The last wheel of a toy robot's gearbox turns a 2 mm upright steel shaft at 107 rpm and passes on up to 94 mN m when the motor is stalled. Its datum is the top of a 3.2 mm shoulder on the shaft, on which it stands; a 9-tooth acetal pinion of module 0.5, 20° and shift +0.38 drives it at 12.25 mm centres, between 2.5 and 6 mm up, while a wheel of 9.26 mm outer radius on the pinion's own axis fills the space from 0 to 2.5 mm. The lid lies 7.5 mm up, the housing's wall at 11.5 mm radius, the shaft is knurled to 2.15 mm for the gear's seat, and the yearly need is 100,000.

Centre distance and module give 9 + 40 teeth, so this wheel has 40, with a shift of -0.38 to suit its pinion. The toothed disc is 2.5 mm thick and starts 3 mm above the shoulder, which clears the wheel below by 0.5 mm.

The hub has to pass beside that same wheel, whose rim comes within 3 mm of the shaft's axis. At 5 mm across, with 2° of draft, it leaves 0.4 mm. It continues 1 mm above the disc and ends 1 mm under the lid, so it rubs on nothing.

Torque passes through a press fit, a 1.91 mm bore on the knurl along 5.9 mm of the hub's 6.5 mm, the rest being lead-ins. Acetal gives way round the knurl without cracking. Against the pinion, which is acetal too, it wears faster than against nylon or steel, but slow toy gears commonly run so. It is injection moulded, with the gate on the upper hub.

The part in CadQuery (millimetres):

```python
"""Output gear. Its hub stands on the shaft's shoulder, and ends well under the lid.

z = 0 is the lower face of the toothed disc; the shoulder's top is at z = -3.
"""

import math
import cadquery as cq

KNURL_BORE = 1.91
MODULE = 0.5
OUTPUT_TEETH = 40
SHIFT, ADDENDUM, BACKLASH, PRESSURE_ANGLE = 0.38, 0.9, 0.1, 20
FACE = 2.5
GEAR_STEP = 3.0
GEAR_HUB_D = 5.0
OUTPUT_HUB = FACE + 1


def lean(height, draft):
    return abs(height) * math.tan(math.radians(draft))


def polar(r, angle):
    return r * math.cos(math.radians(angle)), r * math.sin(math.radians(angle))


def turned(points):
    """Revolves a profile of (radius, z) points about z."""
    return cq.Workplane("XZ").polyline(points).close().revolve(360, (0, 0), (0, 1))


def bore(z0, z1, d, lead=0.3):
    """A through bore with a lead-in at each end."""
    r = d / 2
    return turned([(0, z0), (r + lead, z0), (r, z0 + lead), (r, z1 - lead), (r + lead, z1), (0, z1)])


def toothed(teeth, root, flank):
    """A gear's outline from one flank's (radius, half angle) points; a tooth points along +x."""
    pitch, foot = 360 / teeth, flank[0][1]
    outline = cq.Workplane("XY").moveTo(*polar(root, -foot))
    for k in range(teeth):
        middle = k * pitch
        rising = [polar(r, middle - a) for r, a in flank]
        falling = [polar(r, middle + a) for r, a in reversed(flank)]
        if k:
            outline = outline.lineTo(*polar(root, middle - foot))
        outline = (
            outline.lineTo(*rising[0])
            .spline(rising[1:], includeCurrent=True)
            .lineTo(*falling[0])
            .spline(falling[1:], includeCurrent=True)
            .lineTo(*polar(root, middle + foot))
        )
    return outline.close()


def spur(teeth, shift):
    alpha, r = math.radians(PRESSURE_ANGLE), MODULE * teeth / 2
    base, root, tip = r * math.cos(alpha), r + MODULE * (shift - 1.25), r + MODULE * (shift + ADDENDUM)

    def involute(at):
        a = math.acos(min(base / at, 1))
        return math.tan(a) - a

    half = (MODULE * (math.pi / 2 + 2 * shift * math.tan(alpha)) - BACKLASH / 2) / (2 * r) + involute(r)
    radii = [base + (tip - base) * (k / 4) ** 1.5 for k in range(5)]
    return toothed(teeth, root, [(at, math.degrees(half - involute(at))) for at in radii])


hub = turned([
    (0, -GEAR_STEP),
    (GEAR_HUB_D / 2, -GEAR_STEP),
    (GEAR_HUB_D / 2 + lean(GEAR_STEP, 2), 0),
    (GEAR_HUB_D / 2 + lean(OUTPUT_HUB - FACE, 2), FACE),
    (GEAR_HUB_D / 2, OUTPUT_HUB),
    (0, OUTPUT_HUB),
])

result = (
    spur(OUTPUT_TEETH, -SHIFT)
    .extrude(FACE)
    .union(hub)
    .cut(bore(-GEAR_STEP, OUTPUT_HUB, KNURL_BORE))
)
```
